Design the mount that holds a lift's motor in line with its ball screw. Datum: screw axis, with z = 0 at the motor's flange.

- The motor hangs below: 60 mm square flange, spigot 50 mm in diameter and 3 mm high, four 4.5 mm holes on a 70 mm circle. It weighs 1.4 kg and gives 1.9 N m at peak.
- The column is a channel with a milled seat: back at y = 31, sides 61.1 mm apart. Its 4 mm back wall has 5.5 mm holes at x = ±18, z = 6, reached from behind.
- A coupling of 30 mm diameter starts at z = 16.
- A sheet guard hangs in front, its back face at y = -29, with 3.4 mm holes at x = ±17, z = 6.
- The motor must come out downward.
- 100 pieces a year.

The motor's axis has to meet the screw's, so the plate takes its place from the milled seat and passes it on through one bore. It is milled from 6061: 61 mm wide, which leaves 0.05 mm on each side of the seat, 60 mm deep and 12 mm thick.

The 50 mm bore goes right through, although the spigot is only 3 mm high. That is simpler to cut, and leaves room round the shaft. Four M4 threads take the motor from below.

Two M5 threads, 11 mm deep, are in the back edge. Being at half the thickness, they have 3.5 mm of metal above and below. The peak torque loads them with 1.9 / 0.036 = 53 N. The motor's weight, 31 mm out, pulls on the pair with about 70 N. Two M3 threads, 8 mm deep, hold the guard in front. At their inner ends the M5 holes leave only 0.3 mm to the bore, and the M3 holes 1.1 mm.

The part in CadQuery (millimetres):

```python
"""Motor plate."""

import cadquery as cq

SPINE_BACK = 97
SPINE_WALL = 4
SCREW_Y = 62
MOTOR_PLATE_T = 12
MOUNT = (61, 60)
MOUNT_X = 18
GUARD_SCREWS = [(x, MOTOR_PLATE_T / 2) for x in (-17, 17)]
LIFT_SERVO = dict(pilot=50, pcd=70)  # 60 mm frame

SEAT_Y = SPINE_BACK - SPINE_WALL
MOUNT_BACK = SEAT_Y - SCREW_Y
MOUNT_AT, MOUNT_FRONT = (0, MOUNT_BACK - MOUNT[1] / 2), MOUNT_BACK - MOUNT[1]

plate = (
    cq.Workplane("XY")
    .center(*MOUNT_AT)
    .box(*MOUNT, MOTOR_PLATE_T, centered=(True, True, False))
    .edges("|Z")
    .fillet(3)
)
plate = (
    plate.faces("<Z")
    .workplane(origin=(0, 0, 0))
    .cskHole(LIFT_SERVO["pilot"], LIFT_SERVO["pilot"] + 2 * 0.5, 90)
    .polarArray(LIFT_SERVO["pcd"] / 2, 45, 360, 4)
    .hole(4)
)
plate = (
    plate.faces(">Y")
    .workplane(origin=(0, MOUNT_BACK, 0))
    .pushPoints([(x, MOTOR_PLATE_T / 2) for x in (-MOUNT_X, MOUNT_X)])
    .hole(5, 11)
)
plate = (
    plate.faces("<Y")
    .workplane(origin=(0, MOUNT_FRONT, 0))
    .pushPoints(GUARD_SCREWS)
    .hole(3, 8)
)

result = plate
```
